When a cleaver's lid is pressed, this part carries the push down through the deck and frees a latch. Measured from the deck's underside, the deck is 4.5 mm thick with a 2.1 mm bore, widened to 3.5 mm for the lowest 2.2 mm; the latch's 2.0 mm nose stands 0.7 mm up into that wide part, as much as 0.75 mm off centre, and must be pushed fully out. The lid's flat post waits 10.55 mm up and comes down 1.15 mm on a slight arc; a spring with a 2.3 mm inside diameter stands on the deck, 4.0 mm tall at rest, and has to lift the part again. Forces stay near 2 N, dry, for 48,000 presses, and 20,000 pieces are needed a year.

The latch's nose can sit 0.75 mm off centre, so a plain 2 mm pin would catch only part of it. I give the pin a foot 3.3 mm across, which fills the 3.5 mm hole and covers the nose almost wherever it stands. The foot is 1.5 mm high: at rest it touches the top of the hole, and its lower face just meets the nose. The lid's stroke, less 0.05 mm of gap, pushes that face 0.4 mm past the deck's underside, so the nose is clear.

The shank is 2.0 mm in the 2.1 mm bore and the whole pin 9.8 mm long. Its top is domed because the lid's post arrives on an arc. A groove 1.5 mm in diameter takes a standard E-clip, and the spring pushes up against that.

Foot, groove and dome are all round, so the pin is turned from bar in one chucking. Stainless 303 cuts freely and needs no plating.

CAD program (FreeCAD, mm):

```python
"""Release pin, upright. Z = 0 is the foot's lower face, at rest 0.7 above the deck's underside.
CEILING (that underside), LATCH_TOP, CLIP_Z and RELEASE_TOP are heights above the table the cleaver stands on."""

import math

import FreeCAD as App
import Part
from FreeCAD import Vector

CEILING = 19.5
LATCH_TOP = CEILING + 0.7
RELEASE_D = 2
RELEASE_DOME = 0.8
RELEASE_TOP = 30
FOOT_D = 3.3
FOOT_H = 1.5
CLIP_Z = 28
CLIP_BORE = 1.5
CLIP_T = 0.4


r, top, groove = RELEASE_D / 2, RELEASE_TOP - LATCH_TOP, CLIP_Z - LATCH_TOP
c45 = math.cos(math.radians(45))

foot_round = Part.Arc(
    Vector(FOOT_D / 2 - 0.2, 0, 0),
    Vector(FOOT_D / 2 - 0.2 + 0.2 * c45, 0, 0.2 - 0.2 * c45),
    Vector(FOOT_D / 2, 0, 0.2),
).toShape()
side = Part.makePolygon([
    Vector(FOOT_D / 2, 0, 0.2),
    Vector(FOOT_D / 2, 0, FOOT_H),
    Vector(r, 0, FOOT_H),
    Vector(r, 0, groove - 0.1),
    Vector(CLIP_BORE / 2, 0, groove - 0.1),
    Vector(CLIP_BORE / 2, 0, groove + CLIP_T),
    Vector(r, 0, groove + CLIP_T),
    Vector(r, 0, top - RELEASE_DOME),
])
dome = Part.Arc(
    Vector(r, 0, top - RELEASE_DOME),
    Vector(r - RELEASE_DOME + RELEASE_DOME * c45, 0, top - RELEASE_DOME + RELEASE_DOME * c45),
    Vector(r - RELEASE_DOME, 0, top),
).toShape()
core = Part.makePolygon([
    Vector(r - RELEASE_DOME, 0, top),
    Vector(0, 0, top),
    Vector(0, 0, 0),
    Vector(FOOT_D / 2 - 0.2, 0, 0),
])

profile = Part.Face(Part.Wire([foot_round] + side.Edges + [dome] + core.Edges))
pin = profile.revolve(Vector(0, 0, 0), Vector(0, 0, 1), 360)

result = pin
Part.show(result)
```
